An energy chain brings the sensor lead to a forklift's moving carriage. Its fixed end needs a firm seat on the mast.

- The seat is carried by a cross tie of the mast, a steel bar 75 mm high, to which it can be welded.
- The chain's end bracket bears on a vertical plane 92 mm behind the tie's rear face, level with the tie's middle.
- The bracket has two holes for M6 screws, 84 mm apart on a level line, centred 195 mm left of the mast's centre line as seen from the front. The screws enter from the rear and reach about 12 mm past the seat.
- The load is the chain and its lead, about 1 kg, with light jerks as the carriage starts and stops.
- 120 a year.

With about 1 kg to hold, strength is no issue. The task is to put two M6 threads at the right distance from the tie, with as little work as possible.

A solid block of S355 flat bar spans the whole 92 mm. It is sawn, welded to the tie and then tapped, with no bending and no second piece. At 110 mm wide it leaves 13 mm outside each screw's centre. At 25 mm thick it leaves 9.5 mm of steel above and below the thread, and room on the 75 mm tie for a weld along both edges.

The threads are 14 mm deep in the block's end face, so the screws clamp before they reach the bottom. A bent sheet bracket would be lighter, but it would need a flange for the screws and could swing with the chain.

The part in FreeCAD (millimetres):

```python
"""Chain post.

Seen from the front, x runs to the right from the mast's centre line; y runs to the rear, with the tie's rear face at 1588; z runs up from the tie's middle.
"""

import FreeCAD as App
import Part
from FreeCAD import Vector

PLATE = 25  # the block's thickness
TIE_Y = 1563
TIE_T = 25
BAR_Y = 1815
BACK_T = 20
BACK_Y = BAR_Y - BACK_T
CHAIN_X = -195
CHAIN_H = 25
CHAIN_R = 45
CHAIN_TAB = 42
CHAIN_Y = BACK_Y - CHAIN_H / 2 - CHAIN_R
PITCH = {3: 0.5, 4: 0.7, 5: 0.8, 6: 1, 8: 1.25, 10: 1.5, 12: 1.75, 16: 2}


def block(x0, x1, y0, y1, z0, z1):
    return Part.makeBox(x1 - x0, y1 - y0, z1 - z0, Vector(x0, y0, z0))


def drill(shape, diameter, depth, places):
    """Holes from the rear face, towards the front."""
    return shape.cut([Part.makeCylinder(diameter / 2, depth, place, Vector(0, -1, 0)) for place in places])


def tap(shape, size, depth, places):
    """A blind thread, with the tap drill's hole three pitches deeper."""
    shape = drill(shape, size, depth, places)
    return drill(shape, round(size - PITCH[size] + 0.001, 1), depth + 3 * PITCH[size], places)


CHAIN_SCREW_X = (CHAIN_X - CHAIN_TAB, CHAIN_X + CHAIN_TAB)

end = CHAIN_Y - CHAIN_R - CHAIN_H / 2
post = block(CHAIN_X - 55, CHAIN_X + 55, TIE_Y + TIE_T, end, -PLATE / 2, PLATE / 2)
post = tap(post, 6, 14, [Vector(x, end, 0) for x in CHAIN_SCREW_X])

result = post
Part.show(result)
```
